An end housing of a linear axis holds the belt's pulley shaft. Datum: the body's end face, its middle and underside.
- Body: 140 wide, 138 high. Four M8 at ±55, heights 12 and 114, which also hold a cover on the housing's outer end; two M6 at ±58, height 128, under that cover, which hold the housing while it is off; 6 mm dowels at ±57, height 23.
- Shaft: crosswise, 70 out, at height 67, in two bearings 80 x 18 with inner faces 45 from the middle.
- Pulley: 118 across, 84 wide.
- Left: a 90 mm spigot, 4.85 long, and a 2 mm ring hold the bearing; four M8, 58 along and 33 up or down from the shaft.
- Right: an 80 mm spigot; four M6 on a 96 circle; sensor leads come from the body's slot at height 116 and run down this side.
- Top: a plate on four M5, 79 x 90, centred 70 out.
- Belt pull 16.2 kN towards the body, 21 kN in a crash. A stop plate, 118 x 9.5, let into the body face, pushes outward with 28 kN. It reaches from height 42 to 115, narrows above 80 to 72 wide at the top, and sits on two M5 at ±51, height 72.
- 200 a year.

The pulley needs a tunnel open at both ends, so the housing is a 140 mm length of 6063-T6 extrusion with the tunnel in the die. At 88 x 122 it clears the pulley by 2 mm all round. The side walls are then 26 thick, enough for the 18 mm bearings and the spigots outside them. The screw holes to the body run the whole length and are extruded too.

Both 80 mm bearing seats are bored in one pass, so they line up. The left one opens to 90 mm for the first 7.5 mm, for the ring and the larger spigot. The sides are milled where the neighbours sit.

A pocket in the body face, 9.53 deep, takes the stop plate, so its blow lands on solid wall on both sides of the tunnel. One dowel hole is round and the other a short slot, which only stops the housing from turning. A groove down the right side takes sensor leads.

The model, in CadQuery:

```python
"""Drive housing."""

import math
import cadquery as cq

THREAD = {4: (0.7, 3.3, 4.5, 7, 8, 3), 5: (0.8, 4.2, 5.5, 8.5, 10, 4), 6: (1, 5, 6.6, 10, 11, 5), 8: (1.25, 6.8, 9, 13, 14, 6), 10: (1.5, 8.5, 11, 16, 18, 8)}
LEAD_IN = 0.5
BODY_W = 140
BODY_H = 138
BODY_R = 3
BODY_Y = 145
SIDE = BODY_W / 2
SWITCH_Z, SWITCH_MOUTH, SWITCH_ROOM, SWITCH_LIP, SWITCH_DEPTH = 116, 5.2, 7, 1.5, 8
TIE_X = 55
TIE_Z = (12, 114)
TIES = [(s * TIE_X, z) for s in (-1, 1) for z in TIE_Z]
DOWEL_D = 6
DOWEL_DRILL = 5.8
DOWEL_DEPTH = 11
DOWELS = [(-57, 23), (57, 23)]
DOWEL_SLOT = 1  # the second dowel only keeps the housing from turning
HEAD_SCREWS = [(-58, 128), (58, 128)]
HEAD_GRIP = 133
AXIS_Z = 67
PULLEY_Y = 75
PLATE_BACK = 70
PLATE_HOLES = [(s * 39.5, t * 45) for s in (-1, 1) for t in (-1, 1)]
DRIVE_L = 140
ROOM_W, ROOM_H, ROOM_R = 88, 122, 3
STOP_W, STOP_TOP_W, STOP_T, STOP_R, STOP_Z, STOP_SCREW_X, STOP_THREAD = 118, 72, 9.53, 7, 72, 51, 13  # 3/8 inch plate
STOP_LEVELS = (-30, 8, 43)  # its foot, shoulders and top, from its screws
LEAD_BACK = 9  # the switch slot goes on down the drive housing's side, this far from the joint, under a clip-in cover
DRIVE_BEARING, BEARING_X = (40, 80, 18), 45
CLIP_FACE = SIDE - BEARING_X - DRIVE_BEARING[2]
BOSS_PCD = 96
BOSS_THREAD = 13
MOUNT_THREAD = 16
MOUNT_HOLES = [(s * 33, t * 58) for s in (-1, 1) for t in (-1, 1)]
BEARING_SHIM = (70, 90, 2)
MOUNT_SEAT = (BEARING_SHIM[1], CLIP_FACE + LEAD_IN)
DOWN = (0, 0, -1)
LEFT = (-1, 0, 0)
RIGHT = (1, 0, 0)
FORE = (0, -1, 0)
AFT = (0, 1, 0)
SIDES = (-1, 1)


def tan(degrees):
    return math.tan(math.radians(degrees))


def around(diameter, count=4, first=45):
    """Points on a bolt circle."""
    turns = [math.radians(first + 360 * i / count) for i in range(count)]
    return [(diameter / 2 * math.cos(t), diameter / 2 * math.sin(t)) for t in turns]


def both_sides(half):
    """A symmetric outline from its right half."""
    return half + [(-x, z) for x, z in reversed(half)]


def holes(body, points, way, steps):
    """Cuts a hole of (diameter, depth) steps at each point."""
    contour = [(0, 0), *((d / 2, depth) for d, depth in steps)]
    if steps[-1][0]:
        contour.append((0, steps[-1][1]))
    cutter = cq.Workplane("XZ").polyline(contour).close().revolve(360, (0, 0), (0, 1)).val()
    for point in points:
        body = body.cut(cutter.moved(cq.Plane(origin=point, normal=way).location))
    return body


def plain(d, depth):
    return [(d, 0), (d, depth)]


def pointed(d, depth):
    return [(d, depth), (0, depth + d / 2 / tan(59))]


def drilled_depth(size, thread):
    return math.ceil(thread + 3 * THREAD[size][0])


def tapped(size, thread):
    return [*plain(size, thread), (THREAD[size][1], thread), *pointed(THREAD[size][1], drilled_depth(size, thread))]


def bored(d, depth):
    return [(d + 2 * LEAD_IN, 0), (d, LEAD_IN), (d, depth)]


def stop_outline(play=0.0, z=0.0):
    foot, shoulder, top = [z + level for level in STOP_LEVELS]
    return both_sides([(STOP_W / 2 + play, foot - play), (STOP_W / 2 + play, shoulder + play / 2), (STOP_TOP_W / 2 + play / 2, top + play)])


STOP_POCKET = stop_outline(0.4, STOP_Z)
BORE_Y = PULLEY_Y - BODY_Y


def bar(width, height, radius, z, length):
    """A bar with rounded corners, from the joint forward, centred at height z."""
    return cq.Workplane("XZ").center(0, z).rect(width, height).extrude(length).edges("|Y").fillet(radius)


def plate_screws(length):
    return [(x, PLATE_BACK - length + y, BODY_H) for x, y in PLATE_HOLES]


def housing_blank(length):
    """The profile, dowel holes, the seats of the M6 screws' heads and of the stop plate, and the threads for the stop plate and the top plate."""
    housing = bar(BODY_W, BODY_H, BODY_R, BODY_H / 2, length).cut(bar(ROOM_W, ROOM_H, ROOM_R, AXIS_Z, length))
    for size, points in ((8, TIES), (6, HEAD_SCREWS)):
        housing = housing.cut(cq.Workplane("XZ").pushPoints(points).circle(THREAD[size][2] / 2).extrude(length))

    housing = holes(housing, [(x, 0, z) for x, z in DOWELS], FORE, [(DOWEL_DRILL, 0), *pointed(DOWEL_DRILL, DOWEL_DEPTH + 2)])
    housing = housing.cut(cq.Workplane("XZ").center(*DOWELS[0]).circle(DOWEL_D / 2).extrude(DOWEL_DEPTH))
    housing = housing.cut(cq.Workplane("XZ").center(*DOWELS[1]).slot2D(DOWEL_SLOT + DOWEL_D, DOWEL_D).extrude(DOWEL_DEPTH))

    housing = holes(housing, [(x, -length, z) for x, z in HEAD_SCREWS], AFT, plain(THREAD[6][4], length - HEAD_GRIP))

    pocket = cq.Sketch().polygon([*STOP_POCKET, STOP_POCKET[0]]).vertices().fillet(STOP_R)
    housing = housing.cut(cq.Workplane("XZ").placeSketch(pocket).extrude(STOP_T))
    housing = holes(housing, [(s * STOP_SCREW_X, -STOP_T, STOP_Z) for s in SIDES], FORE, tapped(5, STOP_THREAD))
    return holes(housing, plate_screws(length), DOWN, plain(5, BODY_H - AXIS_Z - ROOM_H / 2 + ROOM_R))


housing = housing_blank(DRIVE_L)
housing = holes(housing, [(-SIDE, BORE_Y, AXIS_Z)], RIGHT, bored(*MOUNT_SEAT))
for x, way in ((MOUNT_SEAT[1] - SIDE, RIGHT), (SIDE, LEFT)):
    housing = holes(housing, [(x, BORE_Y, AXIS_Z)], way, bored(DRIVE_BEARING[1], SIDE))
housing = holes(housing, [(-SIDE, BORE_Y + y, AXIS_Z + z) for z, y in MOUNT_HOLES], RIGHT, tapped(8, MOUNT_THREAD))
housing = holes(housing, [(SIDE, BORE_Y + y, AXIS_Z + z) for z, y in around(BOSS_PCD)], LEFT, tapped(6, BOSS_THREAD))
for width, top, bottom in ((SWITCH_MOUTH, 0, SWITCH_DEPTH), (SWITCH_ROOM, SWITCH_LIP, SWITCH_DEPTH)):
    r = width / 2
    slot = (
        cq.Workplane("YZ", origin=(SIDE - bottom, 0, 0))
        .moveTo(0, SWITCH_Z + r)
        .lineTo(-LEAD_BACK, SWITCH_Z + r)
        .threePointArc((-LEAD_BACK - r * math.sqrt(0.5), SWITCH_Z + r * math.sqrt(0.5)), (-LEAD_BACK - r, SWITCH_Z))
        .lineTo(-LEAD_BACK - r, 0)
        .lineTo(-LEAD_BACK + r, 0)
        .lineTo(-LEAD_BACK + r, SWITCH_Z - r)
        .lineTo(0, SWITCH_Z - r)
        .close()
        .extrude(bottom - top)
    )
    housing = housing.cut(slot)

result = housing
```
